Crimped coin cells are pushed out of a press's upper die by a spring. This pin passes the spring's force to a PTFE ejector, and lets the user free a stuck cell by a tap from above, with the guard in place. Heights are from the crosshead's top.
- Crosshead: a 10.5 mm hole, 5 long, opening below into the die.
- Ejector: its top is at -15 at rest and rises 4 mm in a crimp. It must carry no load at rest.
- Housing on the crosshead: bore 16.5.
- Spring: 13.5 outside, 9.1 inside, 47 free, 15.8 N/mm. Its upper seat is at 43, and it should push with 110 N at rest, at most about 250 N.
- Adjusting knob: an 8 mm hole through it, top at 46 when set for 110 N. It screws down by up to 5 mm for more force, and takes the spring's upper seat with it. With its top at 46, the pin should be flush at rest and stand out when a cell is stuck.
- Wiped with alcohol; nothing may flake off onto cells.
- 300 a year.

At rest the spring must push on something other than the soft ejector. A 14 mm collar does this: it rests on the crosshead round the 10.5 hole and carries the spring. The shank below is 10 across and 14.7 long, so it ends 0.3 above the ejector.

For 110 N the spring must be 47 - 110 / 15.8 = 40 long. Its upper seat is at 43, which makes the collar 3 thick.

Above the collar a 7 mm stem runs up inside the spring, keeps it straight and passes freely through the knob's 8 mm hole. It ends at 46, flush with the knob. A stuck cell holds the ejector 4 mm up, so the pin stands 3.7 mm out: the user sees it and has something to tap. This holds with the knob at 46. Screwed down by 5 mm, the knob leaves the pin 5 mm out at rest and 8.7 mm out with a stuck cell, so the user must then look for the extra 3.7 mm.

Stainless 303 turns well and needs only passivating, so there is no coating to flake. The stem is slender, so its end has a 60 degree centre hole to support it in the lathe.

CAD program (OpenSCAD, mm):

```openscad
// Knockout pin.

$fn = 96;

EDGE = 0.5;  // broken edges of machined pieces
FINE_EDGE = 0.3;
FOOT_H = 12;
CABINET_H = 150;
BASE_Z = FOOT_H + CABINET_H;
BASE_T = 15;
DECK_Z = BASE_Z + BASE_T;
COLUMN_L = 180;
COLUMN_RECESS = 2;
CROSSHEAD_Z = DECK_Z + COLUMN_L - 2 * COLUMN_RECESS;
CROSSHEAD_T = 18;
PLATEN_Z = 233;
PLATEN_T = 17;
BLOCK_T = 20;
BLOCK_GAP = 1;
BLOCK_Z = PLATEN_Z + PLATEN_T + BLOCK_GAP;
DIE_Z = BLOCK_Z + BLOCK_T;
SLEEVE_H = 40;
RING_PROUD = 5;
SLEEVE_LIP = 4;
RING_FLANGE_T = 4;
RING_H = RING_FLANGE_T + SLEEVE_LIP + RING_PROUD;
RING_Z = DIE_Z + SLEEVE_H + RING_PROUD - RING_H;
DIE_GAP = 24;
UPPER_DIE_Z = RING_Z + RING_H + DIE_GAP;
EJECTOR_L = 12;
EJECTOR_HEAD_T = 4;
TOWER_Z = CROSSHEAD_Z + CROSSHEAD_T;
TOWER_H = 30;
TOP_KNOB_H = 11;
TOP_KNOB_GAP = 5;
TOP_KNOB_Z = TOWER_Z + TOWER_H + TOP_KNOB_GAP;
KNOCK_D = 10;
KNOCK_COLLAR_D = 14;
KNOCK_COLLAR_T = 3;
KNOCK_STEM_D = 7;
KNOCK_CENTRE_D = 2.5;  // centre hole of the slender stem
CENTRE_ANGLE = 60;
KNOCK_PLAY = 0.3;  // at rest the PTFE bears no load
KNOCK_SHANK_L = TOWER_Z - UPPER_DIE_Z - EJECTOR_L - EJECTOR_HEAD_T - KNOCK_PLAY;
KNOCK_TOP = TOP_KNOB_Z + TOP_KNOB_H - TOWER_Z;

module pin() {
    rotate_extrude()
        polygon([
            // shank
            [0, -KNOCK_SHANK_L],
            [KNOCK_D / 2 - EDGE, -KNOCK_SHANK_L],
            [KNOCK_D / 2, -KNOCK_SHANK_L + EDGE],
            [KNOCK_D / 2, 0],
            // collar
            [KNOCK_COLLAR_D / 2 - FINE_EDGE, 0],
            [KNOCK_COLLAR_D / 2, FINE_EDGE],
            [KNOCK_COLLAR_D / 2, KNOCK_COLLAR_T - FINE_EDGE],
            [KNOCK_COLLAR_D / 2 - FINE_EDGE, KNOCK_COLLAR_T],
            // stem, guides the spring
            [KNOCK_STEM_D / 2, KNOCK_COLLAR_T],
            [KNOCK_STEM_D / 2, KNOCK_TOP - EDGE],
            [KNOCK_STEM_D / 2 - EDGE, KNOCK_TOP],
            // centre hole
            [KNOCK_CENTRE_D / 2, KNOCK_TOP],
            [0, KNOCK_TOP - KNOCK_CENTRE_D / 2 / tan(CENTRE_ANGLE / 2)]
        ]);
}

pin();
```
